Closes a hand-worn toy transmitter from below and lies against the skin. Origin central, z 0 its outside, x along the straps, millimetres.
- Upper shell: 48 x 30, corner radius 6, 1 mm wall, meeting at z 2.5. Its screw bosses end there at (±13, ±11); 1.4 screws enter from below, head undersides at z 1.3.
- Circuit board underside: z 6.3. It needs support at its ends and, against a pressed switch, at (8.5, ±11.3).
- Silicone straps, z 2.5 to 4.5, with 3 mm holes at (±20, ±8). A 20 N tug may fall on one hole.
- Cell 12 wide, 30 long, taped under the board at y -2.6; connectors beyond it toward +y must not touch it.
- Charging socket underside z 2.7, from y 13.75 to 5.25 at x 0.
- A twin cable, 0.7 a core, leaves at x 0, -y; the unit must stand on that flank.
- Yearly need: 200,000.

The straps' holes lie right under the board's ends, so four pegs do both jobs: they hold the straps and carry the board at z 6.3. Each is 3 mm at its root. A 20 N tug acts 2.3 mm above the floor, so 46 N mm / 2.65 mm³ = 17 MPa, which ABS stands.

The shell is an injection-moulded tray with a 1.2 mm floor and rounded outer edges for the skin. The screw heads are sunk 1.3 mm, deeper than the floor is thick, so raised seats stand there up to the seam. They also meet the ends of the upper shell's bosses.

Two slim posts back the board beside the switch. A short rib supports the charging socket, and a 20 mm rib keeps the cell off the connectors.

The cable leaves by a notch in the back's edge at the -y flank. It comes out toward the skin side, so the unit still stands flat on that flank.

CAD program (FreeCAD, mm):

```python
"""Watch back."""

import math

import FreeCAD as App
import Part
from FreeCAD import Vector

WALL = 1.0
DRAFT = 1.0
CLEAR_D = 1.6
WATCH_L = 48.0
WATCH_W = 30.0
WATCH_CORNER = 6.0
WATCH_SEAM = 2.5
WATCH_FLOOR = 1.2
WATCH_SCREWS = [(x, y) for x in (-13, 13) for y in (-11, 11)]
WATCH_SCREW_Z = 1.3
JACK_Z = 4.5
JACK_LEN = 8.5
JACK_Y = 13.75
WATCH_BOARD_Z = 6.3
WATCH_BOARD_POSTS = [(8.5, y) for y in (-11.3, 11.3)]  # under the button
WATCH_CELL, WATCH_CELL_Y = (12.0, 30.0, 4.5), -2.6
STRAP_W = 25.0
STRAND_W = 9.0
STRAP_PEG_X = 20.0
STRAP_PEG_Y = (STRAP_W - STRAND_W) / 2
STRAP_HOLE_D = 3.0  # the smallest that a steel-rule die cuts


def lean(height, angle=DRAFT):
    return height * math.tan(math.radians(angle))


def pin(d, z0, z1, at=(0, 0), draft=DRAFT):
    """A drafted boss or cored hole: d across at z0, narrower toward z1."""
    height = abs(z1 - z0)
    base = Vector(*at, z0)
    axis = Vector(0, 0, 1 if z1 > z0 else -1)
    if not draft:
        return Part.makeCylinder(d / 2, height, base, axis)
    return Part.makeCone(d / 2, d / 2 - lean(height, draft), height, base, axis)


def pad(w, l, r, at, z):
    """The outline of a rounded rectangle, centred on at, at height z."""
    x, y = at
    a, b = w / 2, l / 2
    up = Vector(0, 0, 1)
    return Part.Wire([
        Part.makeLine(Vector(x - a + r, y - b, z), Vector(x + a - r, y - b, z)),
        Part.makeCircle(r, Vector(x + a - r, y - b + r, z), up, 270, 360),
        Part.makeLine(Vector(x + a, y - b + r, z), Vector(x + a, y + b - r, z)),
        Part.makeCircle(r, Vector(x + a - r, y + b - r, z), up, 0, 90),
        Part.makeLine(Vector(x + a - r, y + b, z), Vector(x - a + r, y + b, z)),
        Part.makeCircle(r, Vector(x - a + r, y + b - r, z), up, 90, 180),
        Part.makeLine(Vector(x - a, y + b - r, z), Vector(x - a, y - b + r, z)),
        Part.makeCircle(r, Vector(x - a + r, y - b + r, z), up, 180, 270),
    ])


def drafted(w, l, r, at, z0, z1, draft=DRAFT):
    """A rounded rectangle, laid at z0 and drawn toward z1 with draft."""
    inset = lean(abs(z1 - z0), draft)
    start = pad(w, l, r, at, z0)
    end = pad(w - 2 * inset, l - 2 * inset, r - inset, at, z1)
    return Part.makeLoft([start, end], True, True)


def edges_at(shape, z):
    return [e for e in shape.Edges if abs(e.CenterOfMass.z - z) < 0.001]


def cup(inset, rim_z, floor_z, edge_r, draft=1.5):
    """A drafted solid from its rim to its floor, whose edge is rounded."""
    solid = drafted(WATCH_L - 2 * inset, WATCH_W - 2 * inset, WATCH_CORNER - inset, (0, 0), rim_z, floor_z, draft)
    return solid.makeFillet(edge_r, edges_at(solid, floor_z))


STRAP_PEGS = [(x * STRAP_PEG_X, y * STRAP_PEG_Y) for x in (-1, 1) for y in (-1, 1)]


def watch_back_skin():
    back = cup(0, WATCH_SEAM, 0, 1.8)
    return back.cut([pin(3.0, 0, WATCH_SCREW_Z, at) for at in WATCH_SCREWS])


def make_watch_back():
    back = watch_back_skin()
    seats = [drafted(4.8, 7, 2, (x, y + math.copysign(1.3, y)), WATCH_FLOOR, WATCH_SEAM) for x, y in WATCH_SCREWS]
    back = back.cut(cup(WALL + 0.1, WATCH_SEAM, WATCH_FLOOR, 0.8).cut(seats))
    # Pegs for the straps and posts, which all carry the board, and a rest under the charging socket
    supports = []
    for at in STRAP_PEGS:
        peg = pin(STRAP_HOLE_D, WATCH_FLOOR, WATCH_BOARD_Z, at, 0.6)
        supports.append(peg.makeChamfer(0.3, edges_at(peg, WATCH_BOARD_Z)))
    supports += [pin(1.8, WATCH_FLOOR, WATCH_BOARD_Z, at) for at in WATCH_BOARD_POSTS]
    supports.append(drafted(1.1, JACK_LEN - 3, 0.4, (0, JACK_Y - JACK_LEN / 2), WATCH_FLOOR, 2 * JACK_Z - WATCH_BOARD_Z))
    supports.append(drafted(20, 1.1, 0.4, (0, WATCH_CELL_Y + WATCH_CELL[0] / 2 + 0.9), WATCH_FLOOR, WATCH_BOARD_Z - 0.5, 0.6))  # keeps the cell off the sockets
    back = back.multiFuse(supports).removeSplitter()
    back = back.cut([pin(CLEAR_D, WATCH_SEAM, 0, at, 0) for at in WATCH_SCREWS])
    # The finger cable leaves at the flank's back edge, so that the watch can stand on that flank
    back = back.cut(drafted(2, 6.4, 0.6, (0, -WATCH_W / 2), WATCH_SEAM, 0))
    return back.removeSplitter()


result = make_watch_back()
Part.show(result)
```
